- Stops the rear of an IV catheter hub after the needle is out. Datum: the front tip of its cone.
- Hub: female Luer lock to ISO 80369-7, mouth 4.3 with 6% taper, barrel 6.3, two lugs 7.78 across. Thread for these lugs: two starts, pitch 2.5, lead 5, 8.0 root and 7.0 crest. The cone stands at least 2.1 mm out of the collar.
- Before use it is parked by its cone, 6.2 mm deep, in a socket 5.7 across outside. The skirt round that socket ends 1.45 mm behind the datum.
- Tightened by fingers with 0.08 to 0.12 N m; blood-side pressure 3 bar.
- The maker's unscrewing mould tools stop short of 2.5 mm pitch.
- 20 million a year.

The thread decides the shape. It cannot be unscrewed from our tools, so the part must pull straight out of a two-part mould.

Each start is therefore a single rib of 160°, enough to catch a lug. Behind each rib the floor between cone and collar is left open as a window. Blades of the mould reach through and form the rib's rear flank. Two webs, 1.0 thick, join cone and collar between the windows.

HDPE is soft enough to seal in the taper. The cone has a closed tip, 3.94 across, and is cored from behind to a wall of about 0.9, so it cools evenly and keeps its taper. It stands 2.2 out of the collar, which also clears the parking skirt.

The collar is 9.8 across and 9.9 long, with four low ribs for the fingers.

The model, in FreeCAD:

```python
"""Closing cap. A blind male Luer lock, cored from behind. Two webs join cone and collar, and leave a window behind each rib of the thread."""

import FreeCAD as App
import Part
from FreeCAD import Vector
from math import radians, tan

TAPER = 0.06
TIP = 3.94
LUG_FLANK = 25
LOCK_D, LOCK_CREST, LOCK_PITCH, LOCK_STARTS, CONE_PROUD = 8.0, 7.0, 2.5, 2, 2.2
THREAD_X, THREAD_W, THREAD_ARC = 3.45, 0.35, 160  # no unscrewing core here forms this pitch, so each start is a rib that a plain mould draws
RIB_W = 0.8
CLOSER_D, CLOSER_L, CLOSER_RIBS, CLOSER_RIB_L, CLOSER_RIB_H = 9.8, 9.9, 4, 8.0, 0.2
CLOSER_CONE, CLOSER_T, CLOSER_FLOOR_D = 7.8, 0.9, 6.0

X_AXIS = Vector(1, 0, 0)


def cone(length):
    """Radius of a male Luer this far from its tip."""
    return (TIP + TAPER * length) / 2


def turned(*points):
    """A section of (along, radius) points, revolved about the X axis."""
    outline = Part.makePolygon([Vector(x, y, 0) for x, y in points + points[:1]])
    return Part.Face(outline).revolve(Vector(0, 0, 0), X_AXIS, 360)


def corners(body, *points):
    """The round edges of a turned body that pass through these points of its section."""
    return [
        edge for edge in body.Edges
        if len(edge.Vertexes) == 1
        and any(edge.Vertexes[0].Point.distanceToPoint(Vector(x, y, 0)) < 1e-4 for x, y in points)
    ]


def along_thread(section):
    """A section of (radius, along) points, swept over each start of the right-hand lock thread."""
    lead = LOCK_PITCH * LOCK_STARTS
    profile = Part.makePolygon([Vector(r, 0, z) for r, z in section + section[:1]])
    helix = Part.makeHelix(lead, lead * THREAD_ARC / 360, LOCK_D / 2)
    rib = Part.Wire(helix.Edges).makePipeShell([profile], True, True)
    upright = App.Rotation(Vector(1, 1, 1), 120)  # X to Y, Y to Z, Z to X
    ribs = []
    for turn in (0, 180):
        start = App.Rotation(X_AXIS, 90 - THREAD_ARC / 2 + turn)
        place = App.Placement(Vector(THREAD_X, 0, 0), start * upright)
        ribs.append(rib.transformed(place.toMatrix()))
    return ribs


end, floor, root, crest = CONE_PROUD + CLOSER_L, CLOSER_CONE + CLOSER_T, LOCK_D / 2, LOCK_CREST / 2
cored = (CLOSER_T, cone(0) - CLOSER_T), (floor, cone(CLOSER_CONE) - CLOSER_T)
rim, foot = (end, CLOSER_D / 2 - 0.05), (CLOSER_CONE, cone(CLOSER_CONE))

luer = turned((0, 0), (CLOSER_T, 0), *cored, (floor, CLOSER_FLOOR_D / 2), (CLOSER_CONE, CLOSER_FLOOR_D / 2), foot, (0, cone(0)))
luer = luer.makeFillet(0.3, corners(luer, *cored, foot))
collar = turned((CONE_PROUD, root), (THREAD_X + LOCK_PITCH, root), (end, root + 0.06), rim, (CONE_PROUD, CLOSER_D / 2 + 0.05))
collar = collar.makeFillet(0.3, corners(collar, rim))

# Webs, drafted towards the open end
web_l = end - CLOSER_CONE - 0.3
web_middle = (cone(0) + root) / 2
outlines = []
for x, inset in ((CLOSER_CONE, 0), (CLOSER_CONE + web_l, web_l * tan(radians(0.6)))):
    y = (root - cone(0) + CLOSER_T) / 2 - inset
    z = (CLOSER_T + 0.1) / 2 - inset
    outlines.append(Part.makePolygon([
        Vector(x, web_middle - y, -z),
        Vector(x, web_middle + y, -z),
        Vector(x, web_middle + y, z),
        Vector(x, web_middle - y, z),
        Vector(x, web_middle - y, -z),
    ]))
web = Part.makeLoft(outlines, True, True)
webs = [web, web.rotated(Vector(0, 0, 0), X_AXIS, 180)]

base = THREAD_W / 2 + (root + 0.1 - crest) * tan(radians(LUG_FLANK))
thread = along_thread([(crest, -THREAD_W / 2), (root + 0.1, -base), (root + 0.1, base), (crest, THREAD_W / 2)])

# Grip ribs around the collar
grip = Part.makeCone(
    RIB_W / 2,
    RIB_W / 2 - CLOSER_RIB_L * tan(radians(0.6)),
    CLOSER_RIB_L,
    Vector(CONE_PROUD, CLOSER_D / 2 + CLOSER_RIB_H - RIB_W / 2, 0),
    X_AXIS,
)
grips = [grip.rotated(Vector(0, 0, 0), X_AXIS, i * 360 / CLOSER_RIBS) for i in range(CLOSER_RIBS)]

cap = luer.multiFuse([collar] + webs).removeSplitter()
cap = cap.multiFuse(thread).removeSplitter()
cap = cap.multiFuse(grips).removeSplitter()

result = cap
Part.show(result)
```
